A small flag in the breaker's front shows whether the closing spring is charged. Design the cam that moves it.

It rides on the cam shaft's hexagon, 15.9 across flats, in a layer 2.2 wide between a spacer and a bearing flange of diameter 24. Angles run from straight back over the top to the front, as the shaft turns. When discharged, one corner of the hexagon points straight back.

The flag swings on a rod 42 in front of the shaft's axis and 64 above it. Its toe has a round end of radius 2, centred at rest 39.9 from the axis at 111 degrees.

Charging ends after 330 degrees of turn. The flag must rest until the last 25 of these and then turn by about 23. On closing, the shaft runs on to 360 and must get past the toe; the flag can give way to 39 degrees.

Two fixed posts leave a circle of radius 43. Forces are negligible. Yearly need: 3,000.

The flag may move only at the very end of charging, so this is a single finger and not a rising curve. Discharged, it points to 158 degrees. After about 307 degrees of turn its tip meets the toe, and the last 23 carry the flag to "charged".

The tip is round, radius 2, centred 40.5 from the axis. It therefore reaches 42.5: well across the toe, whose near side lies at 37.9, and still 0.5 inside the posts' circle of 43. Two round ends slide over each other, so the finger slips past when the breaker closes.

The hub, 25 in diameter, covers the bearing's flange and also fills its place in the stack. Its hexagon is 16.1 across flats, 0.2 over the shaft's.

Nothing loads it, so mild steel 2 thick is enough, and that fits the 2.2 layer. I have it laser-cut, as 3,000 a year don't call for a die. It is zinc plated.

The model, in build123d:

```python
"""Flag cam. Its finger lifts the charge flag only over the last 23 degrees of charging, and slips past the flag's toe when the breaker closes."""

from math import acos, atan2, cos, degrees, dist, radians, sin, sqrt, tan
from build123d import *

SINK = 0.6  # depth of the countersink that a stud is riveted flush into
RUN = 0.1  # the hexagon hole over its nominal size
FLAG_CAM_R = 40.5
FLAG_CAM_AT = 158
FLAG_TIP_R = 2


def polar(radius, angle, about=(0, 0)):
    return about[0] + radius * cos(radians(angle)), about[1] + radius * sin(radians(angle))


def bearing(p, q):
    return degrees(atan2(q[1] - p[1], q[0] - p[0])) % 360


def discs(places, d):
    return [Pos(*p) * Face(Wire.make_circle(d / 2)) for p in places]


def disc(d, at=(0, 0)):
    return discs([at], d)[0]


def hexagon(flats, angle=0, r=0):
    return outline([(*polar(flats / sqrt(3), angle + 60 * k), r) for k in range(6)])


def contour(points):
    """A closed sketch of lines; a point in a list of its own is the middle of an arc."""
    edges, here, middle = [], points[0], None
    for p in [*points[1:], points[0]]:
        if isinstance(p, list):
            middle = p[0]
        elif dist(here, p) > 1e-6:
            edges.append(Edge.make_three_point_arc(here, middle, p) if middle else Edge.make_line(here, p))
            here, middle = p, None
    return Face(Wire(edges))


def outline(corners):
    """A polygon; a third number rounds that corner."""
    points = []
    for before, corner, after in zip([corners[-1], *corners], corners, [*corners[1:], corners[0]]):
        p, r = tuple(corner[:2]), corner[2] if len(corner) > 2 else 0
        if not r:
            points.append(p)
            continue
        a, b = bearing(p, before), bearing(p, after)
        half = ((b - a + 180) % 360 - 180) / 2
        run, rise = r / tan(radians(abs(half))), r / sin(radians(abs(half))) - r
        points += [polar(run, a, p), [polar(rise, a + half, p)], polar(run, b, p)]
    return contour(points)


def belt(*circles):
    """The outline round circles (u, v, radius), which are given anticlockwise."""
    normals = [bearing(a, b) - degrees(acos((a[2] - b[2]) / dist(a[:2], b[:2]))) for a, b in zip(circles, [*circles[1:], circles[0]])]
    points = []
    for c, a, b in zip(circles, [normals[-1], *normals], normals):
        points += [polar(c[2], a, c), [polar(c[2], a + (b - a) % 360 / 2, c)], polar(c[2], b, c)]
    return contour(points)


def pad(sketch, axis, start, end, draft=0, mode=Mode.ADD):
    """Extrudes sketches along x (drawn in y, z), y (x, z) or z (x, y) from start to end; draft narrows them on the way."""
    plane = {"x": Plane.YZ.offset(start), "y": Plane.XZ.offset(-start), "z": Plane.XY.offset(start)}[axis]
    backward = (end > start) == (axis == "y")
    solids = []
    for face in [f for s in (sketch if isinstance(sketch, list) else [sketch]) for f in s.faces()]:
        face = face if face.normal_at().Z > 0 else -face
        rise = Vector(0, 0, abs(end - start))
        solid = Solid.extrude_taper(face, rise, draft) if draft else Solid.extrude(face, -rise if backward else rise)
        solids.append(plane.location * (solid if (solid.center().Z < 0) == backward else solid.mirror(Plane.XY)))
    add(solids, mode=mode)


def pocket(sketch, axis, start, end, draft=0):
    pad(sketch, axis, start, end, draft, Mode.SUBTRACT)


def holes(places, d, axis, start, end, draft=0):
    pocket(discs(places, d), axis, start, end, draft)


def rivet_holes(places, d, axis, start, end):
    """Holes for studs, countersunk at the start."""
    holes(places, d, axis, start, end)
    holes(places, d + 2 * SINK, axis, start, start + (SINK if end > start else -SINK), 45)


def leaf(sketch, t, bores=(), rivets=()):
    """A flat piece about x = 0, with holes (place, diameter); those for rivets are countersunk on both faces, so that it serves on either hand."""
    pad(sketch, "x", -t / 2, t / 2)
    if bores:
        pocket([disc(d, p) for p, d in bores], "x", -t, t)
    for p, d in rivets:
        for s in (-1, 1):
            rivet_holes([p], d, "x", s * t / 2, -s * t / 2)


CAM_HEX = 16
CAM_WASHER_T = 2

with BuildPart() as piece:
    leaf([disc(25), belt((0, 0, 8), (*polar(FLAG_CAM_R, FLAG_CAM_AT), FLAG_TIP_R))], CAM_WASHER_T)
    pocket(hexagon(CAM_HEX + RUN), "x", -CAM_WASHER_T, CAM_WASHER_T)

result = piece.part
```
